- The face of a toy rover. A child tilts it and it stays there.
- Datum: the tilt axis, x along it, measured from the middle.
- Neck: a bar 4.5 mm across with its ends at x = ±5.6. Each end has a 2.5 mm bore, 1.5 deep. A sloping groove leads into each bore from the bar's side and ends in a lip at x = ±4.8, over which a pin can click. A low rib on the bar reaches 2.6 mm from the axis.
- Eyes: two rings, 6.6 mm across and 3 long, side by side on the front. Each has a ribbed 4.4 mm bore, 1.9 deep, to be pressed on something. A moulding stub may stand up to 0.5 mm from the back of each, about 3 mm from its centre.
- Load: its own weight, and fingers.
- Fitted by hand without tools; 100,000 a year.

It needs two pins that spring apart, hold, and keep rubbing. I mould it in ABS as a block 20 mm wide, 10.2 high and 13 deep, with a visor in front. Six slots from behind bring it down to thin walls.

The slots are open below, so the ribs between them are free at their lower edge. An ear 1 mm thick stands on one rib at either side and springs together with it. That gives a longer spring than the ear alone.

Each ear has a 2.4 mm pin, 1.2 long, with a 30° ramp. The pins' tips lie at x = ±4.3, so each ear gives 0.5 mm over the lip. Seated, the ears' faces are 0.2 mm closer together than the bar is long, and that squeeze holds the pose. The ears' roots are the most strained place and are to be tested.

Two 4.4 mm pupils take the eye rings, and a groove 0.5 mm deep round each swallows the stub.

The part in FreeCAD (millimetres):

```python
"""Head. It looks along z, from the pins in its ears. The slots are open below, so that each ear springs together with the rib that it stands on."""

from math import radians, sqrt, tan
import FreeCAD as App
import Part
from FreeCAD import Vector

WALL = 1.2
DRAFT, LEAST_DRAFT = 0.8, 0.6
PRELOAD = 0.2
GATE_WELL = (1.5, 0.5)
NECK_HALF = 5.6
HEAD_PIN_D = 2.4
HEAD_PIN = 1.2
EAR = 1
HEAD_WIDTH, HEAD_HEIGHT, HEAD_BOTTOM, HEAD_FACE, HEAD_BACK = 20, 10.2, 4, 6.2, -6.8
EYE_X, EYE_Y, EYE_D, PUPIL_D, HEAD_SLOTS = 4.7, 8.8, 6.6, 4.4, 6
EYE_GROOVE = (2.5, 3.4)  # under each eye, from radius to radius: takes the stub of its gate
CHIN_R, NAPE, VISOR = 2.5, 2, 3
X, Z = Vector(1, 0, 0), Vector(0, 0, 1)


def polygon(points):
    return Part.Face(Part.makePolygon([*points, points[0]]))


def arched(start, middle, end, *corners):
    """A face bounded by an arc through three points and by straight lines back to its start."""
    lines = Part.makePolygon([end, *corners, start])
    return Part.Face(Part.Wire([Part.Arc(start, middle, end).toShape(), *lines.Edges]))


def inset(points, by):
    """The corners of a counterclockwise polygon whose sides have all moved inward."""
    corners = []
    for a, b, c in zip([points[-1], *points[:-1]], points, [*points[1:], points[0]]):
        n, m = (Vector(p[1] - q[1], q[0] - p[0], 0).normalize() for p, q in ((a, b), (b, c)))
        corner = Vector(*b, 0) + (n + m) * (by / (1 + n.dot(m)))
        corners.append((corner.x, corner.y))
    return corners


def prism(points, z0, z1, draft=DRAFT):
    """A polygon at z0 drawn to z1 with draft."""
    lean = abs(z1 - z0) * tan(radians(draft))
    a, b = ([Vector(*p, z) for p in inset(points, by)] for z, by in ((z0, 0), (z1, lean)))
    sides = [(a[k - 1], a[k], b[k], b[k - 1]) for k in range(len(points))]
    return Part.Solid(Part.Shell([polygon(c) for c in (a, *sides, b)]))


half, top = HEAD_WIDTH / 2, HEAD_BOTTOM + HEAD_HEIGHT
outline = [(-half, HEAD_BOTTOM), (half, HEAD_BOTTOM), (half, top - 2), (half - 2, top), (2 - half, top), (-half, top - 2)]
inner, ear_face = inset(outline, WALL), NECK_HALF - PRELOAD / 2

head = prism(outline, HEAD_FACE, HEAD_BACK)
cheek = top - 4.2
visor = [(half, cheek), *outline[2:], (-half, cheek), (WALL - half, cheek), *inner[:1:-1], (half - WALL, cheek)]
head = head.fuse(polygon([Vector(*p, HEAD_FACE) for p in visor]).extrude(Z * VISOR)).removeSplitter()
bevel = [(cheek - 0.1, HEAD_FACE), (cheek, HEAD_FACE), (top - 2.2, HEAD_FACE + VISOR), (cheek - 0.1, HEAD_FACE + VISOR)]
head = head.cut(polygon([Vector(-half - 1, *p) for p in bevel]).extrude(X * (HEAD_WIDTH + 2)))

# the round chin and the bevelled nape
x, y, z = -half - 1, HEAD_BOTTOM + CHIN_R, HEAD_FACE - CHIN_R
chin = arched(
    Vector(x, y - CHIN_R, z),
    Vector(x, y - CHIN_R * sqrt(0.5), z + CHIN_R * sqrt(0.5)),
    Vector(x, y, z + CHIN_R),
    Vector(x, y, z + CHIN_R + 1),
    Vector(x, y - CHIN_R - 1, z + CHIN_R + 1),
    Vector(x, y - CHIN_R - 1, z),
)
nape = polygon([Vector(x, HEAD_BOTTOM, HEAD_BACK), Vector(x, HEAD_BOTTOM + NAPE, HEAD_BACK), Vector(x, HEAD_BOTTOM, HEAD_BACK + NAPE)])
for profile in (chin, nape):
    head = head.cut(profile.extrude(X * (HEAD_WIDTH + 2)))

pitch = (HEAD_WIDTH - 1.6) / HEAD_SLOTS
for k in range(HEAD_SLOTS):
    x0, x1 = -half + 1.35 + k * pitch, -half + 0.25 + (k + 1) * pitch
    roof = [min(top - 1.35, top + half - 3.9 - abs(x)) for x in (x1, x0)]
    slot = [(x0, HEAD_BOTTOM - 1), (x1, HEAD_BOTTOM - 1), (x1, roof[0]), (x0, roof[1])]
    head = head.cut(prism(slot, HEAD_BACK, HEAD_FACE - 1.8, LEAST_DRAFT))

for way in (-1, 1):
    x, floor = way * EYE_X, HEAD_FACE - 0.4
    head = head.cut(Part.makeCylinder(EYE_D / 2 + 0.3, 0.5, Vector(x, EYE_Y, floor)))
    bottom = Vector(x, EYE_Y, floor - GATE_WELL[1])
    core, groove = (Part.makeCylinder(r, HEAD_FACE - bottom.z, bottom) for r in EYE_GROOVE)
    head = head.cut(groove.cut(core))

    r = PUPIL_D / 2 - 0.25
    dome = (r**2 + 0.5**2) / (2 * 0.5)
    brow = arched(
        Vector(x, EYE_Y, HEAD_FACE + 2),
        Vector(x + r / 2, EYE_Y, HEAD_FACE + 2 - dome + sqrt(dome**2 - (r / 2) ** 2)),
        Vector(x + r, EYE_Y, HEAD_FACE + 1.5),
        Vector(x + PUPIL_D / 2, EYE_Y, HEAD_FACE + 1.2),
        Vector(x + PUPIL_D / 2, EYE_Y, floor),
        Vector(x, EYE_Y, floor),
    )
    head = head.fuse(brow.revolve(Vector(x, EYE_Y, 0), Z, 360))

    x = way * ear_face
    ear = arched(
        Vector(x, 0, 1.9),
        Vector(x, -1.9, 0),
        Vector(x, 0, -1.9),
        Vector(x, HEAD_BOTTOM + 0.2, -3),
        Vector(x, HEAD_BOTTOM + 0.2, 2.2),
    )
    head = head.fuse(ear.extrude(X * (way * EAR)))
    tip = ear_face - HEAD_PIN
    pin = Part.makeCylinder(HEAD_PIN_D / 2, HEAD_PIN + 0.2, Vector(way * tip, 0, 0), X * way)
    ramp = polygon([Vector(way * u, v, -2) for u, v in ((tip, -0.6), (tip + 0.4, -1.3), (tip, -1.3))])
    head = head.fuse(pin.cut(ramp.extrude(Z * 4)))  # the pin's 30 degree ramp

for y in (EYE_Y - 2.2, EYE_Y + 2.4):
    stud = Part.makeCylinder(0.55, 0.5, Vector(0, y, HEAD_FACE - 0.3))
    lead = Part.makeCone(0.55, 0.35, 0.2, Vector(0, y, HEAD_FACE + 0.2))
    head = head.fuse(stud.fuse(lead))

result = head.removeSplitter()
Part.show(result)
```
